Users read the temperature of a hair straightener through this piece in the side wall of one arm. It also keeps fingers from a circuit that is live at mains potential.

Origin: the centre of the wall's opening. The opening is 27.7 x 9.1 mm, with one corner rounded to about 3 mm and the others to about 1.3 mm. The wall is 1.5 mm thick at that centre, and the outer face should be flush with it. The wall's inner face has 1° of draft: 5 mm from the centre, the wall is 1.4 mm thick toward the long side with the large corner and 1.6 mm toward the other. The display's glass, 26 x 9 mm, lies 2.9 mm below the wall's outer face and must not be touched. Behind the wall, a key's flange begins 15.2 mm from the centre on one side, and a rib 14.8 mm on the other.

Expect pushing fingers, hair products and some vapour. The arm is assembled from inside. Volume is 200,000 a year, one per iron.

A clear piece that guards live parts needs toughness and flame resistance, so I use V0 polycarbonate, moulded between polished faces.

It is a plug, 27.4 x 8.8 mm, that fills the opening from inside with 0.15 mm of play all round. Behind the wall a flange, 0.8 mm wide and 1 mm thick, stops it from being pulled out and gives a hidden face for a bonded seal, with 0.1 mm left for the adhesive at mid-width. The wall's draft widens this gap to 0.2 mm along the long side with the large corner, and closes it to about 0.01 mm along the other. The adhesive must therefore also fill the play round the plug, as it alone holds the window against pushing fingers. The flange measures 29 x 10.4 mm, which fits between the key and the rib. The gate sits on it, out of sight.

The piece is 2.6 mm deep in all, which leaves 0.3 mm to the display's glass. A pocket 1.2 mm deep in its back thins the viewing area to 1.4 mm, closer to the flange's thickness, so it cools more evenly. The single large corner means that it fits only one way round.

The model, in CadQuery:

```python
"""Window. x and y start at the centre of the opening; z = 0 is the flange's back, 2.6 mm below the wall's outer face, and z points outward."""

import cadquery as cq

WALL = 1.8
DRAFT = 1
HALF = 17
PANEL_DEPTH = 0.3
WINDOW = (27.4, 8.8)
WINDOW_R = 3
CORNER_R = 1.2
FLANGE = 0.8
FLANGE_T = 1
WINDOW_Y = HALF - WALL - 0.1 - FLANGE_T  # bonded to the wall, clear of the LCD's glass


def window_outline(z=0):
    x, y = WINDOW[0] / 2, WINDOW[1] / 2
    return (
        cq.Workplane("XY", origin=(0, 0, z))
        .moveTo(-x + CORNER_R, -y)
        .lineTo(x - WINDOW_R, -y)
        .tangentArcPoint((x, -y + WINDOW_R), relative=False)
        .lineTo(x, y - CORNER_R)
        .tangentArcPoint((x - CORNER_R, y), relative=False)
        .lineTo(-x + CORNER_R, y)
        .tangentArcPoint((-x, y - CORNER_R), relative=False)
        .lineTo(-x, -y + CORNER_R)
        .tangentArcPoint((-x + CORNER_R, -y), relative=False)
        .close()
    )


def flanged(flange, height, edge):
    """The window: a plug in the wall's opening, with a flange behind the wall."""
    plug = window_outline(flange).extrude(height - flange, taper=DRAFT)
    return (
        window_outline()
        .offset2D(FLANGE)
        .extrude(flange)
        .union(plug)
        .faces(">Z")
        .edges()
        .fillet(edge)
    )


pocket = window_outline().offset2D(-0.7).extrude(1.2)
window = flanged(FLANGE_T, HALF - PANEL_DEPTH - WINDOW_Y, 0.2).cut(pocket)

result = window
```
